Rear half of a reception robot's left forearm, a hollow limb that houses the wrist's drive. Datum: the elbow's pin, in the parting plane; sizes run down the forearm, outboard positive.

- Elbow servo: rear horn 20.5 mm behind the datum, four M3 threads on a 14 mm circle, covered by a 32 mm snap-in cap.
- Elbow body: 52 mm round and 38.4 mm deep. Its neck, up to 29 mm outboard, rises to a 64 mm disc 30 mm above the datum; the upper arm, about 80 mm round, begins 36 mm above. The forearm bends 80° toward the trunk without striking them.
- Wrist servo: 25 mm fore and aft, 32 mm along the arm, middle 86.5 mm down, reaching 33 mm inboard and 12 mm outboard. Its 3 mm lead comes from the elbow and, from about 66 mm down, runs 28 mm outboard to a plug in its outboard end.
- Wrist bearing: 37 × 7 mm, from 108 to 115 mm down, to be held without play. The hand begins at 122.8 mm.
- Front half: 6 mm pegs with screw pilots at (down, outboard) 48, 30; 58, -20; 113, ±27. The halves may shrink differently, by up to 0.4 mm.
- Hand and payload: 0.38 kg.
- 120 a year, touched by visitors.

Bending toward the trunk shapes the top. On its inboard side the shell is cut away on a slope, from its top edge to about 50 mm down, so it folds past the elbow. The outboard side stays closed.

The wrist servo reaches much further inboard than outboard. The limb's section is therefore shifted 2 mm inboard there, and stays slimmer than if it were centred.

Ribs locate the servo with 0.2 mm of play. The bearing has a groove of its own, and the half ends 0.3 mm short of the parting plane, so that the two lower screws clamp the ring. The weight of hand and payload then hangs on the bearing, and the servo only helps to keep the hand straight.

Of the four peg sockets, one beside the bearing is close, at 6.4 mm. The outboard one at 48 mm is a slot along the arm, and two are free at 7 mm; unequal shrinkage can't jam them.

Sintered PA12 with a 2 mm skin holds all this in one painted piece.

The part in build123d (millimetres):

```python
"""Forearm rear left. The origin is on the elbow's pin, in the parting plane: x outboard, y to the rear, z up, so sizes down the forearm are negative z."""

import functools
import math
from bisect import bisect
from itertools import accumulate
from build123d import *

SIDES = (-1, 1)  # the robot faces -y: its right, then its left
FRONT, REAR = -1, 1
CUT, KEEP = Mode.SUBTRACT, Mode.INTERSECT
CLEAR = {3: 3.4, 4: 4.5, 5: 5.5, 6: 6.6, 8: 9}  # clearance holes for metric screws
PILOT = 2.3  # for 2.9 mm tapping screws in nylon
TUB = [(10, 279, 283, 302, 2.6, 2.15), (80, 276, 280, 298, 2.6, 2.15), (142, 273, 277, 295, 2.6, 2.15), (153, 271, 275, 293, 2.6, 2.15),
       (160, 265, 269, 287, 2.6, 2.15), (168, 254, 258, 276, 2.6, 2.15), (176, 242, 246, 264, 2.6, 2.15)]
TAB_W = 12
BEARING = (25, 37, 7)  # 6805
SMALL = dict(nose=12, tail=33, w=25, h=32, horn=20.5, disc=4.2, screws=(-21, 8))
HORN_D = 20
HORN_PCD = 14
PLAY = 0.2
SKIN_T = 2
CAP_D = 32
FORE_CAP = 44
LINE_W, LINE_DEPTH, FORE_PANEL = 0.8, 0.6, dict(ring=22, top=8, low=-100, side=9)  # seams
SNAP = dict(bore=21, catch=11.5, end=13.8, barb=0.75, finger=1.05, root=2)  # of the caps
FORE_L = 122
FORE_TOP = 27
UPPER = [(-20, 34, 36, 36, 2, 2, 0, 3), (-50, 37, 39, 39, 2.1, 2.1, 0, 3), (-88, 44, 43, 43, 2.2, 2.2, 0, 0), (-130, 43, 42, 42, 2.2, 2.2, 0, 0),
         (-162, 41, 41, 41, 2.1, 2.1, 0, 0), (-172, 39, 39, 39, 2, 2, 0, 0), (-180, 34, 34, 34, 2, 2, 0, 0)]
FORE = [(35, 37, 39, 39, 2.2, 2.2, 0, 4), (5, 43, 44, 44, 2.2, 2.2, 0, 2), (-35, 49, 47, 47, 2.2, 2.2, 0, -2), (-80, 45, 44, 44, 2.15, 2.15, 0, -2),
        (-129, 38, 38, 38, 2, 2, 0, 0)]
ELBOW_RELIEF = [(-8, FORE_TOP), (-26, 8), (-35, -38), (-62, -62), (-62, 40), (62, 40), (62, FORE_TOP)]
ELBOW_BACK = 29
WRIST_FACE = 15
FORE_SCREWS = [(30, -48), (-20, -58), (27, -113), (-27, -113)]
HALF_GAP, HALF_PEG, HALF_SEAT = 0.6, (6, 1.8), 5
HALF_FREE, HALF_HOLE = 7, 3.6  # sockets and screw holes (ISO 273 coarse) with room for halves that shrink unequally
HAND = [(4, 37, 37, 37, 2, 2, 0, 0), (-25, 36, 40, 40, 2.1, 2.1, 0, 1), (-55, 29, 45, 44, 2.4, 2.4, 0, 6), (-80, 20, 45, 46, 3, 3, 0, 9), (-104, 16, 38, 42, 3, 3, 0, 11)]
JAW = [(14, 9, 7, 9, 2, 2, -88), (19, 24, 15, 24, 2, 2, -83), (31, 42, 34, 46, 2, 2, -73), (50, 60, 62, 62, 2.1, 2, -57), (75, 74, 88, 68, 2.25, 2.1, -39),
       (98, 81, 103, 66, 2.4, 2.2, -27), (120, 81, 108, 62, 2.4, 2.2, -23), (142, 80, 108, 60, 2.3, 2.2, -22)]
NOSE = [(73, 7, 3, 6, 2, 2, -125), (77, 14, 8, 9, 1.7, 2, -124), (83, 14, 14, 9, 1.6, 2, -124), (95, 10, 11, 9, 1.7, 2, -124), (112, 7, 7, 7, 2, 2, -126)]


class Skin:
    """A smooth skin through rows of level sections, and the solids that lie a given depth inside it."""

    def __init__(self, rows, lean=0.0):
        self.rows, self.lean = sorted((*row, 0, 0)[:8] for row in rows), lean
        pairs = list(zip(self.rows, self.rows[1:]))
        steps = [math.hypot(b[0] - a[0], max(abs(v - u) for u, v in zip(a[1:4], b[1:4]))) for a, b in pairs]
        rates = [[(v - u) / h for u, v in zip(a, b)] for (a, b), h in zip(pairs, steps)]
        self.slopes, self.run = [rates[0], *rates], [0, *accumulate(steps)]
        for _ in range(30):  # settles to a cubic spline, whose curvature has no steps
            for k, (h, g) in enumerate(zip(steps, steps[1:])):
                self.slopes[k + 1] = [((3 * p - a) * g + (3 * q - b) * h) / (2 * (h + g)) for p, q, a, b in zip(rates[k], rates[k + 1], self.slopes[k], self.slopes[k + 2])]
            for end, near in ((0, 1), (-1, -2)):
                self.slopes[end] = [2 * p - a for p, a in zip(rates[end], self.slopes[near])]

    def on(self, s, turn):
        k = min(max(bisect(self.run, s) - 1, 0), len(self.rows) - 2)
        h = self.run[k + 1] - self.run[k]
        t = (s - self.run[k]) / h
        wa, wp, wb, wq = (1 + 2 * t) * (1 - t) ** 2, t * (1 - t) ** 2 * h, t * t * (3 - 2 * t), t * t * (t - 1) * h
        z, half, front, rear, full_front, full_rear, y, x = (wa * a + wp * p + wb * b + wq * q for a, b, p, q in zip(*self.rows[k:k + 2], *self.slopes[k:k + 2]))
        across, ahead = math.sin(math.radians(turn)), math.cos(math.radians(turn))
        deep, n = (front, full_front) if ahead > 0 else (rear, full_rear)
        r = (abs(across) ** n + abs(ahead) ** n) ** (-1 / n)
        return x + (half - self.lean * deep * abs(ahead) * r) * across * r, y - deep * ahead * r, z

    def facing(self, s, turn):
        u, v = ([b - a for a, b in zip(self.on(s - e, turn - f), self.on(s + e, turn + f))] for e, f in ((0, 0.01), (0.01, 0)))
        n = (u[1] * v[2] - u[2] * v[1], u[2] * v[0] - u[0] * v[2], u[0] * v[1] - u[1] * v[0])
        return tuple(c / math.hypot(*n) for c in n)

    def point(self, s, turn, depth=0):
        return tuple(p - depth * n for p, n in zip(self.on(s, turn), self.facing(s, turn))) if depth else self.on(s, turn)

    def station(self, z, turn, depth=0):
        """How far up the rows the skin reaches the height z."""
        low, high = 0, self.run[-1]
        below, above = (self.point(s, turn, depth)[2] - z for s in (low, high))
        if below >= 0 or above <= 0:
            return low if below >= 0 else high
        while True:
            s = (low * above - high * below) / (above - below)
            miss = self.point(s, turn, depth)[2] - z
            if abs(miss) < 0.002:
                return s
            low, below, high, above = (s, miss, high, above * 0.8) if miss < 0 else (low, below * 0.8, s, miss)

    def level(self, z, turn, depth=0):
        return (*self.point(self.station(z, turn, depth), turn, depth)[:2], z)

    def seat(self, z, turn, depth=0):
        """The plane that faces out of the skin at height z, turn degrees round from the front."""
        s = self.station(z, turn)
        normal = Vector(self.facing(s, turn))
        return Plane(self.point(s, turn, depth), x_dir=Vector(0, 0, 1).cross(normal), z_dir=normal)

    def tab(self, z, turn, wall, below, above):
        """The plane of a flat tab that just touches the inside of the wall."""
        seat, reach = self.seat(z, turn, wall), math.dist(self.level(z, turn + 1, wall), self.level(z, turn, wall))
        spots = [(z + v * seat.y_dir.Z, turn + u / reach) for u in span(TAB_W) for v in (-below, 0, above)]
        return seat.offset(min(seat.to_local_coords(Vector(self.level(*spot, wall))).Z for spot in spots))

    def heights(self, z0, z1, depth, count):
        low, high = self.station(z0, 90, depth), self.station(z1, 90, depth)
        return [z0, *(self.point(low + (high - low) * k / count, 90, depth)[2] for k in range(1, count)), z1]

    def ring(self, z, depth=0, around=48):
        return Wire(Edge.make_spline([self.level(z, 180 + 360 * k / around, depth) for k in range(around)], periodic=True, parameters=list(range(around + 1))))

    @functools.cache
    def solid(self, z0, z1, depth=0, count=12, around=48):
        return Solid.make_loft([self.ring(z, depth, around) for z in self.heights(z0, z1, depth, count)])

    def slim(self, z0, z1, depth=0, count=10):
        return self.solid(z0, z1, depth, count, 20)


tub_skin, upper_skin, fore_skin, hand_skin, jaw_skin, nose_skin = (Skin(rows) for rows in (TUB, UPPER, FORE, HAND, JAW, NOSE))


def block(xs, ys, zs, mode=Mode.ADD):
    add(Solid.make_box(*(abs(b - a) for a, b in (xs, ys, zs)), Plane((min(xs), min(ys), min(zs)))), mode=mode)


def rods(starts, way, d, length, mode=Mode.ADD):
    add([Solid.make_cylinder(d / 2, length, Plane(tuple(start), z_dir=way)) for start in starts], mode=mode)


def bores(starts, way, d, length):
    rods(starts, way, d, length, CUT)


def turned(profile, mode=Mode.ADD):
    """Revolves (radius, z) corners about z."""
    add(Solid.revolve(Face(Wire.make_polygon([(r, 0, z) for r, z in profile])), 360, Axis.Z), mode=mode)


def prism(face, plane, length, mode=Mode.ADD):
    add(Solid.extrude(plane * face, plane.z_dir * length), mode=mode)


def span(size):
    return -size / 2, size / 2


def circle(pcd, z=0, first=45, count=4, at=(0, 0)):
    return [(at[0] + pcd / 2 * math.cos(a), at[1] + pcd / 2 * math.sin(a), z) for a in (math.radians(first + 360 * k / count) for k in range(count))]


def aim(at, way):
    """A place whose z points that way."""
    return Location(Plane(tuple(at), z_dir=way))


def outline(*runs):
    """A face through corners (tuples) and smooth curves (lists of points)."""
    ends = [(run[0], run[-1]) if isinstance(run, list) else (run, run) for run in runs]
    curves = [Edge.make_spline([Vector(p) for p in run]) for run in runs if isinstance(run, list)]
    return Face(Wire([*curves, *(Edge.make_line(a[1], b[0]) for a, b in zip(ends, ends[1:] + ends[:1]))]))


UP = Vector(0, 0, 1)
X = Vector(1, 0, 0)
Y = Vector(0, 1, 0)


def slot_face(length, width, middle=0):
    with BuildSketch() as sketch, Locations((0, middle)):
        SlotOverall(length, width, rotation=90)
    return sketch.face()


def snap_socket(place, depth):
    r = SNAP["bore"] / 2
    with BuildPart() as socket:
        turned([(0, 10), (r, 10), (r, -SNAP["catch"]), (r + 1, -SNAP["catch"]), (r + 1, -SNAP["end"] - 0.5), (r, -SNAP["end"] - 0.5), (r, -depth), (0, -depth)])
    add(place * socket.part, mode=CUT)


def horn_boss(size):
    """Takes out of a shell's room the two bosses that sit on a servo's horns."""
    for end in SIDES:
        rods([(0, end * size["horn"], 0)], Y * end, 27, 40, CUT)


def horn_holes(size, surface):
    for end in SIDES:
        bores([(x, end * size["horn"], z) for x, z, _ in circle(HORN_PCD)], Y * end, CLEAR[3], 4)
        snap_socket(aim((0, end * (surface - 3), 0), Y * end), surface - 3 - size["horn"] - 4)
        bores([(0, end * (surface - 3), 0)], Y * end, CAP_D + 0.8, 10)


def servo_ribs(place):
    """Takes out of a shell's room the two ribs that hold a small servo."""
    with BuildPart() as ribs:
        for end in SIDES:
            block(span(120), span(SMALL["w"] + 8), (end * (SMALL["h"] / 2 - 3), end * (SMALL["h"] / 2 + 2.2)))
    add(place * ribs.part, mode=CUT)


def servo_seat(place):
    """The servo floats in it, so that the bearing and not its shaft carries the hand's weight."""
    with BuildPart() as seat:
        block((-SMALL["tail"] - PLAY, SMALL["nose"] + PLAY), span(SMALL["w"] + 2 * PLAY), span(SMALL["h"] + 2 * PLAY))
        rods([(0, 0, -SMALL["horn"] - 1)], UP, HORN_D + 3, 2 * SMALL["horn"] + 3)
    add(place * seat.part, mode=CUT)


def bearing_seat(z, below):
    """A groove for a bearing that stands at z, flared at the parting; the halves are drawn onto its outer ring."""
    _, outside, width = BEARING
    bores([(0, 0, z - below)], UP, outside - 3.5, below + width + 3)
    bores([(0, 0, z - PLAY)], UP, outside, width + 2 * PLAY)
    with BuildPart() as flare:
        for y, grow in ((-1.5, 0), (0, 2), (1.5, 0)):
            with BuildSketch(Plane.XZ.offset(y)), Locations((0, z + width / 2)):
                Rectangle(outside - 0.2 + grow, width + PLAY + grow)
        loft(ruled=True)
    add(flare.part, mode=CUT)


def seam_lines(lines, skin, z0, z1):
    """Grooves the skin where it meets these thin solids."""
    with BuildPart() as groove:
        add(lines)
        add(skin.slim(z0, z1, LINE_DEPTH), mode=CUT)
    return groove.part


def shell_half(whole, way, screws):
    """The front or rear half of a link; tapping screws from behind draw the halves together. The spigot at each screw stays short,
    so that the halves bear on the servo's horns and clamp the bearing. Two on the outer side line them up: one in a close socket, one in a slot along the link."""
    d, tip = HALF_PEG
    with BuildPart() as piece:
        add(whole)
        block(span(200), (way * HALF_GAP / 2, way * 100), span(600), KEEP)
        if way == FRONT:
            rods([(x, -1, z) for x, z in screws], Y, d, tip + 0.6)
            add([Solid.make_cone(d / 2, d / 2 - 0.4, 0.4, Plane((x, tip - 0.4, z), z_dir=Y)) for x, z in screws])
            bores([(x, tip, z) for x, z in screws], -Y, PILOT, 12)
        else:
            close, slot, snug = max(screws[2:]), max(screws[:2]), d + 2 * PLAY
            for pair, travel in ((screws[:2], HALF_GAP / 2), (screws[2:], HALF_GAP)):
                for x, z in pair:
                    if (x, z) == slot:
                        prism(slot_face(HALF_FREE, snug), Plane((x, 0, z), x_dir=X, z_dir=Y), tip + travel, CUT)
                    else:
                        bores([(x, 0, z)], Y, snug if (x, z) == close else HALF_FREE, tip + travel)
            bores([(x, 0, z) for x, z in screws], Y, HALF_HOLE, HALF_SEAT)
            bores([(x, HALF_SEAT, z) for x, z in screws], Y, 6.4, 60)
    return piece.part


def screw_bosses(screws):
    rods([(x, -13, z) for x, z in screws], Y, 10, 70, CUT)
    for x, z in screws:
        block((x - 1, x + 1), (-60, 0), (z - 4, z + 4), CUT)


@functools.cache
def forearm():
    face = WRIST_FACE - FORE_L
    servo, panel = Pos(0, 0, face + SMALL["horn"]), FORE_PANEL
    with BuildPart() as room:
        add(fore_skin.slim(-FORE_L + 2.5, FORE_TOP + 5, SKIN_T))
        block(span(120), span(120), (FORE_TOP - SKIN_T, FORE_TOP + 6), CUT)
        block((-60, ELBOW_BACK + 3), span(2 * SMALL["horn"] + 2), (0, FORE_TOP + 6))
        horn_boss(SMALL)
        for end in SIDES:  # the floor of each cap's recess
            rods([(0, end * (FORE_CAP - 5), 0)], Y * end, CAP_D + 5, 10, CUT)
        servo_ribs(servo)
        rods([(0, 0, face - 14)], UP, BEARING[1] + 7, 17, CUT)
        screw_bosses(FORE_SCREWS)
    with BuildPart() as lines:  # the panel on its front, and the ring round the cap
        block((0, 60), (-60, -panel["side"]), (panel["top"], panel["top"] + LINE_W))
        block((0, 60), (-panel["side"] - LINE_W, -panel["side"]), (panel["low"], panel["top"]))
        block(span(120), (-60, -panel["side"]), (panel["low"] - LINE_W, panel["low"]))
        rods([(0, -20, 0)], -Y, 2 * panel["ring"], 40)
        bores([(0, -20, 0)], -Y, 2 * (panel["ring"] - LINE_W), 40)
    with BuildPart() as whole:
        add(fore_skin.slim(-FORE_L, FORE_TOP + 3))
        add(seam_lines(lines.part, fore_skin, -FORE_L + 4, FORE_TOP + 2), mode=CUT)
        add(room.part, mode=CUT)
        prism(outline(*ELBOW_RELIEF), Plane.XZ.offset(-60), 120, CUT)
        horn_holes(SMALL, FORE_CAP)
        servo_seat(servo)
        bearing_seat(face - 1 - BEARING[2], 8)
        bores([(28, 0, face + SMALL["horn"])], UP, 12, SMALL["horn"])  # the lead is laid in here
    return whole.part


@functools.cache
def make_forearm_rear_left():
    return shell_half(forearm(), REAR, FORE_SCREWS)


result = make_forearm_rear_left()
```
